The hip end of a bed-top knee trainer needs an upper housing, 1,000 a year, over its base pivots and the end of its rail. The datum is the pivot axis, which lies level with the joint to the lower housing; minus is toward the foot. That housing's outline is 240 × 208 mm, from -195 to 45. Its lip stands 2.5 mm above the joint, 1.6 mm inside the outline.

Pivot necks 18 mm across pass out through both side walls. The rail, 110 mm wide with 13 mm shoulders, rises 30 mm above the axis and ends at -74. A moving plate with its pivot heads, within 11 mm of the middle, runs along the rail's top as far as -116. It runs between rubber strips, together 26 mm wide, that stand 4 mm above the rail as far as -106. Tapping screws of 3.5 mm come up from below at -106, ±85 and 31, ±36, through pillars that end 5 mm above the axis. Two cable sockets with 12 mm bodies go through the walls at -151, one on each side, 12 mm above the axis. A cradle tube sweeps overhead, as low as 69 mm above the axis at -66 and about 45 mm at 34; a finger needs 25 mm beneath it. The strut on the moving plate has a cross tube that also comes over the cover. With the knee fully bent and the shortest thigh it is as low as 62 mm above the axis, between -116 and -103, and needs the same 25 mm. Disinfectant is wiped over it daily.

What shapes this cover is the tube above it. The top is about 40 mm above the axis over the rail's end and falls to about 19 mm near the patient, which leaves some 29 and 26 mm for a finger.

Beside the notch, the strut's cross tube sets the height. A top that climbed steadily from 36 mm at the foot end to the 40 over the rail's end would be 38 to 39 mm above the axis there, which leaves only 23 to 24 mm of the 25. The top therefore stays level at about 36 mm from -156 to -96, which leaves about 26 mm, and only then rises to the 40. The 3 mm wall still clears the rail's top by 2 to 3 mm.

It is moulded in flame-retardant ABS with a 3 mm wall. Each pivot neck passes through a round-topped opening 20 mm wide that runs down to the joint. The cover thus drops over shafts that are already in place, with 1 mm to spare around them, and the tool needs no slide there. The rail's opening works in the same way, with 0.4 mm clearance.

A flared notch, 30 mm wide at the rail's top, lets the moving plate run in. The two 12.2 mm socket holes sit in slanted shoulders of the side walls. They point across the mould's opening, so they are drilled in a jig rather than cored.

The model, in FreeCAD:

```python
"""Hip cover. The pivot axis lies at x = 396, z = 25, and the foot is toward -x."""

import FreeCAD as App
import Part
from FreeCAD import Vector
from math import atan2, degrees, radians, tan

SIDES = (-1, 1)
HALF_TRACK = 110  # middle plane to the cradle's side tubes; the pivot openings are cut about it
BASE_PIVOT = (396, 25)
SEAM = 25
WALL = 3
DRAFT = 3
RAIL_HALF = 55
RAIL_TOP = 55
RAIL_SHOULDER = 13
TRUNNION_NECK = 18
GLAND_Z = 37
GLAND_D = 12
HIP_HOUSING = dict(
    plan=[(201, 36, 12, 22, 7, 8), (201, 71, 8, 7, 5, 8), (226, 75, 9, 0, 6, 6), (264, 104, 9, 0, 8, 6), (360, 98.5, 20, 0, 10, 8), (418, 98.5, 10, 0, 9, 7), (439, 82, 9, 1, 8, 6), (441, 36, 14, 1, 8, 6)],
    crown=[(195, 61), (305, 61), (330, 65.5), (365, 59), (410, 48.5), (445, 41)],  # level under the strut's cross tube, for a finger
    wing=[(195, 56), (240, 54), (290, 53), (360, 49), (420, 44), (445, 40)],
    ridge=[(195, 50), (260, 50), (320, 58), (445, 58)], deck=(368, 56.5, 84, 96, -12),
    notch=(286, -1), pillar_top=30, pillars=[(290, 85), (427, 36)])
RIDGE_FALL = 26
NOTCH_HALF = 15
RAIL_GAP = 0.4
LIP_H = 2.5


def on_shoulder(side):
    """On the hip housing's slanted wall on that side, with z pointing outward."""
    (x0, y0, *_), (x1, y1, *_) = HIP_HOUSING["plan"][2:4]
    turn = 90 + side * (90 + degrees(atan2(y1 - y0, x1 - x0)))
    rotation = App.Rotation(Vector(0, 0, 1), turn) * App.Rotation(Vector(1, 0, 0), 90 - DRAFT)
    foot = Vector((x0 + x1) / 2, side * (y0 + y1) / 2, SEAM)
    return App.Placement(foot + rotation.multVec(Vector(0, GLAND_Z - SEAM, 0)), rotation)


def both(places):
    return [(x, side * y) for x, y in places for side in SIDES]


GLAND = on_shoulder(-1)
PENDANT_SOCKET = on_shoulder(1)


def rod(d, z0, z1, draft, x, y):
    """A round post from z0 to z1 that narrows toward z1 by its draft."""
    r = d / 2
    return Part.makeCone(r, r - (z1 - z0) * tan(radians(draft)), z1 - z0, Vector(x, y, z0))


def hole(place, d, depth):
    """What a drill takes out, going in against the frame's z."""
    r, along = d / 2, place.Rotation.multVec(Vector(0, 0, -1))
    shank = Part.makeCylinder(r, depth + 0.5, place.Base - along * 0.5, along)
    return shank.fuse(Part.makeCone(r, 0, 0.6 * r, place.Base + along * depth, along))


def along_x(rows, x):
    """A height or width at x, eased round the rows' corners."""
    def straight(x):
        x = min(max(x, rows[0][0]), rows[-1][0])
        (a, u), (b, v) = next(pair for pair in zip(rows, rows[1:]) if x <= pair[1][0])
        return u + (v - u) * (x - a) / (b - a)
    return sum(straight(x + step) for step in (-10, -5, 0, 5, 10)) / 5


def roof(housing, x, y):
    crown, wing, ridge = (along_x(housing[name], x) for name in ("crown", "wing", "ridge"))
    crown -= (y / 50) ** 2
    fall = min(max((abs(y) - ridge) / RIDGE_FALL, 0), 1)
    return crown + (wing - crown) * fall * fall * (3 - 2 * fall)


def stations(housing):
    """Places round the plan, from the middle of one end: (point, inward mitre, lean, width and height of the top round)."""
    half = [(housing["plan"][0][0], 0, 12, *housing["plan"][0][3:]), *housing["plan"], (housing["plan"][-1][0], 0, 12, *housing["plan"][-1][3:])]
    plan = half + [(x, -y, *rest) for x, y, *rest in half[-2:0:-1]]
    points = [Vector(x, y, SEAM) for x, y, *_ in plan]
    ways = [(b - a).normalize() for a, b in zip(points, points[1:] + points[:1])]
    mitres = [(ways[k - 1] + w).cross(Vector(0, 0, 1)) / (1 + ways[k - 1].dot(w)) for k, w in enumerate(ways)]
    corners, spots = [(p, m, *row[2:]) for p, m, row in zip(points, mitres, plan)], []
    for a, b in zip(corners, corners[1:] + corners[:1]):
        length = (b[0] - a[0]).Length
        free = length - a[2] - b[2]
        steps = max(round(free / 12), 1)
        for run in [0] + [a[2] + free * k / steps for k in range(steps + 1)]:
            spot = [u + (v - u) * (run / length) for u, v in zip(a, b)]
            spots.append((*spot[:2], *spot[3:]))
    return spots


def eased(loop):
    return [(loop[k - 1] + p * 4 + loop[(k + 1) % len(loop)]) / 6 for k, p in enumerate(loop)]


def spline(points, start, end):
    """A cubic curve that passes the points at parameters 0, 1, 2... with the given end derivatives."""
    last = len(points) - 2
    sweep = [(points[0] + start / 3, 0)]
    for k, p in enumerate(points[1:-1], 1):
        before, after = 3 if k == 1 else 2, 3 if k == last else 2
        pivot = 12 - before - after - before * sweep[-1][1]
        sweep.append(((p * 12 - sweep[-1][0] * before) / pivot, after / pivot))
    poles = [points[-1], points[-1] - end / 3]
    for q, r in reversed(sweep):
        poles.append(q - poles[-1] * r)
    poles.append(points[0])
    poles.reverse()
    curve = Part.BSplineCurve()
    curve.buildFromPolesMultsKnots(poles, [4] + [1] * last + [4], [float(k) for k in range(len(points))], False, 3)
    return curve.toShape()


def ring(loop):
    """A closed section in two mirrored halves."""
    middle = len(loop) // 2
    halves = (loop[: middle + 1], loop[middle:] + loop[:1])
    return Part.Wire([spline(h, Vector(0, h[1].y, 0), Vector(0, -h[-2].y, 0)) for h in halves])


def plan_loft(housing, levels):
    """A solid through the plan's outline at (height, inset) levels."""
    spots = stations(housing)
    return Part.makeLoft([ring(eased([p + inward * inset + Vector(0, 0, z - SEAM) for p, inward, *_ in spots])) for z, inset in levels], True, True)


def cover_sections(housing):
    """Closed sections from the seam over wall, wings and ridge to the flat deck."""
    deck_x, deck_z, length, width, tilt = housing["deck"]
    on_deck = lambda p: Vector(p.x, p.y, deck_z + (p.x - deck_x) * tan(radians(tilt)))
    on_roof = lambda p: Vector(p.x, p.y, roof(housing, p.x, p.y))
    columns = []
    for p, inward, lean, wide, high in stations(housing):
        top = on_roof(p + inward * (lean + wide / 2)).z - SEAM
        lean += top * tan(radians(DRAFT))
        wall = lambda rise: p + inward * (lean * rise / top) + Vector(0, 0, rise)
        edge = on_roof(p + inward * (lean + wide))
        way = Vector(edge.x - deck_x, edge.y, 0).normalize()
        rim = lambda grow: Vector(deck_x, 0, 0) + way / (abs(way.x / (length / 2 + grow)) ** 8 + abs(way.y / (width / 2 + grow)) ** 8) ** (1 / 8)
        column = [wall((top - high) * k / 3) for k in range(4)] + [wall(top)]
        column += [on_roof(edge + (rim(7) - edge) * (k / 7)) for k in range(8)] + [on_deck(rim(grow)) for grow in (1, -4, -9, -14)]
        for _ in range(3):
            spans = [q for a, b, c in zip(column, column[1:], column[2:]) for q in ((a + b) / 2, (a + b * 6 + c) / 8)]
            column = [column[0], *spans, (column[-2] + column[-1]) / 2, column[-1]]
        columns.append(column)
    return [eased(list(loop)) for loop in zip(*columns)]


def evenly(rows, count=34):
    """Sections at even steps: a loft through uneven ones bulges."""
    run = [0]
    for a, b in zip(rows, rows[1:]):
        run.append(run[-1] + sum((q - p).Length for p, q in zip(a, b)))
    sections = []
    for k in range(count):
        s = run[-1] * k / (count - 1)
        j = min(sum(r <= s for r in run), len(run) - 1)
        part = (s - run[j - 1]) / (run[j] - run[j - 1])
        sections.append([p + (q - p) * part for p, q in zip(rows[j - 1], rows[j])])
    return sections


def cover_body(housing, wall=0):
    """The cover's outer body, or the room that a wall leaves inside it."""
    rows = cover_sections(housing)
    if wall:
        inner = []
        for j, row in enumerate(rows):
            below, above = rows[max(j - 1, 0)], rows[min(j + 1, len(rows) - 1)]
            inner.append([p + (row[(i + 1) % len(row)] - row[i - 1]).cross(above[i] - below[i]).normalize() * wall for i, p in enumerate(row)])
        rows = [[p + (q - p) * ((SEAM - 1 - p.z) / (q.z - p.z)) for p, q in zip(inner[0], inner[8])]] + inner[4:]
    return Part.makeLoft([ring(row) for row in evenly(rows)], True, False, False, 8)


def slot(x0, x1, r, z):
    """A slot's outline about the centres x0 and x1."""
    return Part.Wire([
        Part.LineSegment(Vector(x0, -r, z), Vector(x1, -r, z)).toShape(),
        Part.Arc(Vector(x1, -r, z), Vector(x1 + r, 0, z), Vector(x1, r, z)).toShape(),
        Part.LineSegment(Vector(x1, r, z), Vector(x0, r, z)).toShape(),
        Part.Arc(Vector(x0, r, z), Vector(x0 - r, 0, z), Vector(x0, -r, z)).toShape()])


def notch_body(housing, grow, top):
    """The flared notch in which the carriage plate runs into a cover."""
    end, way = housing["notch"]
    x0, x1 = sorted((end, end + way * 100))
    levels = ((RAIL_TOP + RAIL_GAP, NOTCH_HALF), (top, NOTCH_HALF + (top - RAIL_TOP) / 4))
    return Part.makeLoft([slot(x0, x1, half + grow, z) for z, half in levels], True, True)


def doorway(half, top, depth, round_top=0.5):
    """A drafted opening up from below the seam, along y."""
    lean = (top - SEAM + 2) * tan(radians(1))
    corners = [(-half - lean, SEAM - 2), (half + lean, SEAM - 2), (half, top), (-half, top), (-half - lean, SEAM - 2)]
    profile = Part.Face(Part.makePolygon([Vector(x, -depth / 2, z) for x, z in corners]))
    door = profile.extrude(Vector(0, depth, 0))
    edges = [e for e in door.Edges if e.CenterOfMass.z > top - 0.01 and e.BoundBox.YLength > depth / 2]
    return door.makeFillet(round_top, edges)


def wall_openings(housing):
    """Openings in a cover's wall that run down to the seam."""
    end, way = housing["notch"]
    rail = doorway(RAIL_HALF + RAIL_GAP, RAIL_TOP + RAIL_GAP + 0.1, 96, RAIL_SHOULDER)
    rail = rail.rotated(Vector(0, 0, 0), Vector(0, 0, 1), 90).translated(Vector(end + way * 70, 0, 0))
    half = TRUNNION_NECK / 2 + 1
    return [rail, *(doorway(half, SEAM + half, 44, half - 0.5).translated(Vector(BASE_PIVOT[0], side * HALF_TRACK, 0)) for side in SIDES)]


def cover_parts(housing):
    """Outer body, room, what is open to the seam, and what is open to the top."""
    top = housing["pillar_top"]
    standing, sunk = [notch_body(housing, WALL, 90)], [notch_body(housing, 0, 92)]
    for x, y in both(housing["pillars"]):
        standing.append(rod(7, top, 90, -0.5, x, y).cut(rod(2.8, top, roof(housing, x, y) - WALL - 0.3, 0.5, x, y)))
    rebate = plan_loft(housing, [(SEAM - 0.5, 1.3), (SEAM + LIP_H + 0.3, 1.5)])
    return cover_body(housing), cover_body(housing, WALL).cut(standing), [rebate, *wall_openings(housing)], sunk


HIP_COVER_HOLES = [hole(place, GLAND_D + 0.2, WALL + 1) for place in (GLAND, PENDANT_SOCKET)]

outer, room, openings, sunk = cover_parts(HIP_HOUSING)
part = outer
for tool in (room, *openings, *sunk, *HIP_COVER_HOLES):
    part = part.cut(tool)

result = part.removeSplitter()
Part.show(result)
```
